A drone's rotor boom, a 22.2 mm tube, is clamped under the wing; this part is the lower half of that clamp and holds a landing leg. Take x forward and z up from the boom's axis, midway between its rotors.

The upper half has a flat face at z = 0.4, from x = −131 to 117 and up to 42 mm wide. M4 screws, tightened to 0.2 N m, each with a 9 mm washer and two disc springs under its head, come from below at x = 100 and −116, y = ±15.5. The leg is a 12 mm tube, 124 mm long, that starts at its foot (x = −100, z = −128) and leans forward 25 degrees on its way up. A hard landing puts 95 N upward on the foot, and one rotor at full thrust presses the boom down with 54 N at the rear screws. The aircraft works in sun and rain; 400 a year.

Clamp and leg socket are one piece, so a broken leg is changed with four screws. The shape has a half round, a slanting cone and a web, and at 400 a year printing it in ASA avoids a mould.

The cap stops 0.8 mm short of the upper half, so the screws grip the tube before the faces meet. ASA creeps under load in the sun; the disc springs follow it and keep the grip. Bands 13 mm wide and 34 mm across stiffen it at the screws; between them a 2 mm shell suffices.

The leg sits 24 mm deep in a 12.2 mm bore. In a hard landing 95 × sin 25° × 100 mm = 4 N m act at the mouth, or about 4 MPa of peak pressure on the bore. The socket widens from 17 to 26 mm toward the boom, and a 4 mm gusset ties it to the rear clamp. An 8 mm vent lets air out as the leg is glued in. It is printed on end, so the layers run round the clamp and do not split when it is tightened.

The part in FreeCAD (millimetres):

```python
"""Boom cap. The lower half of the boom's two clamps, with the socket of the main leg and a gusset from it to the rear clamp."""

import math
import FreeCAD as App
import Part
from FreeCAD import Vector

DATUM_Z = 172  # chord plane above the floor
SIDES = (1, -1)  # left and right
PLAY = 0.2
CLEAR = {2: 2.2, 2.5: 2.9, 3: 3.4, 4: 4.5}  # clearance holes, ISO 273
LEG_FOOT_X, LEG_RAKE, LEG_D, LEG_L, FOOT_D = -100, 25, 12, 124, 24  # under the booms
LEG_SEAT, LEG_SOCKET, LEG_VENT, LEG_GUSSET = 24, (17, 26), 8, 4  # the socket's depth, its diameter at mouth and boom, its vent and its gusset
BOOM_Z = -32
BOOM_D = 22.225
CLAMP_X, CLAMP_Y, CLAMP_L, CLAMP_GAP, CLAMP_HEAD_Z, CLAMP_BAND = (100, -116), 15.5, 16, 0.8, -9, (34, 13)  # the band's diameter and width
WASHER = (9, 4.3, 0.8)
PYLON_X, PYLON_W, PYLON_END, PYLON_WALL = (-131, 117), 42, 32, 2


def cos(degrees):
    return math.cos(math.radians(degrees))


def block(x, y, z):
    """A box between two values on each axis."""
    return Part.makeBox(abs(x[1] - x[0]), abs(y[1] - y[0]), abs(z[1] - z[0]), Vector(min(x), min(y), min(z)))


def bore(place, d, start, end):
    """A cylinder along the z axis of a place."""
    return Part.makeCylinder(d / 2, end - start, place.multVec(Vector(0, 0, start)), place.Rotation.multVec(Vector(0, 0, 1)))


CLAMP_SCREWS = [(x, side * CLAMP_Y) for x in CLAMP_X for side in SIDES]
LEG = App.Placement(Vector(LEG_FOOT_X, 0, FOOT_D / 2 - DATUM_Z - BOOM_Z), App.Rotation(Vector(0, 1, 0), LEG_RAKE))  # the middle of a foot, from the boom's axis


def pylon_plate(low, high):
    """The pylon's plan outline extruded from one height to another."""
    side = [(PYLON_X[0], PYLON_END / 2), (CLAMP_X[1] - CLAMP_L / 2, PYLON_W / 2), (CLAMP_X[0] + CLAMP_L / 2, PYLON_W / 2), (PYLON_X[1], PYLON_END / 2)]
    points = [Vector(x, -y, low) for x, y in side] + [Vector(x, y, low) for x, y in side[::-1]]
    plate = Part.Face(Part.makePolygon(points + points[:1])).extrude(Vector(0, 0, high - low))
    corners = [e for e in plate.Edges if e.BoundBox.ZLength > (high - low) / 2 and abs(e.CenterOfMass.y) > PYLON_END / 2 + 1]
    return plate.makeFillet(10, corners)


along = App.Placement(Vector(0, 0, 0), App.Rotation(Vector(0, 1, 0), 90))
top, mouth = -CLAMP_GAP / 2, LEG_L - LEG_SEAT
axis = (DATUM_Z + BOOM_Z - FOOT_D / 2) / cos(LEG_RAKE)  # along the leg to the boom's
heel, root = (LEG.multVec(Vector(-LEG_SOCKET[0] / 2 + 1, 0, z)) for z in (mouth, axis))

tube = bore(along, BOOM_D + 2 * PYLON_WALL, *PYLON_X)
bands = [bore(along, CLAMP_BAND[0], x - CLAMP_BAND[1] / 2, x + CLAMP_BAND[1] / 2) for x in CLAMP_X]
socket = Part.makeCone(LEG_SOCKET[0] / 2, LEG_SOCKET[1] / 2, axis - mouth, LEG.multVec(Vector(0, 0, mouth)), LEG.Rotation.multVec(Vector(0, 0, 1)))

y = -LEG_GUSSET / 2
outline = [Vector(heel.x, y, heel.z), Vector(root.x, y, 0), Vector(CLAMP_X[1], y, 0), Vector(CLAMP_X[1], y, 1 - CLAMP_BAND[0] / 2)]
gusset = Part.Face(Part.makePolygon(outline + outline[:1])).extrude(Vector(0, LEG_GUSSET, 0))

cap = tube.multiFuse(bands + [socket, gusset]).removeSplitter()
cap = cap.cut(block((-200, 200), (-30, 30), (top, 30)))

heads = [block((x - CLAMP_BAND[1] / 2, x + CLAMP_BAND[1] / 2), (-PYLON_W / 2 + 0.2, PYLON_W / 2 - 0.2), (CLAMP_HEAD_Z, top)) for x in CLAMP_X]
cap = cap.multiFuse([pylon_plate(top - PYLON_WALL, top)] + heads).removeSplitter()

cap = cap.cut(bore(LEG, LEG_D + PLAY, 0, LEG_L)).cut(bore(LEG, LEG_VENT, 0, axis))
cap = cap.cut(bore(along, BOOM_D, -200, 200))
for x, y in CLAMP_SCREWS:
    place = App.Placement(Vector(x, y, 0), App.Rotation())
    cap = cap.cut(bore(place, CLEAR[4], -20, 0)).cut(bore(place, WASHER[0] + 0.6, -20, CLAMP_HEAD_Z))

result = cap.removeSplitter()
Part.show(result)
```
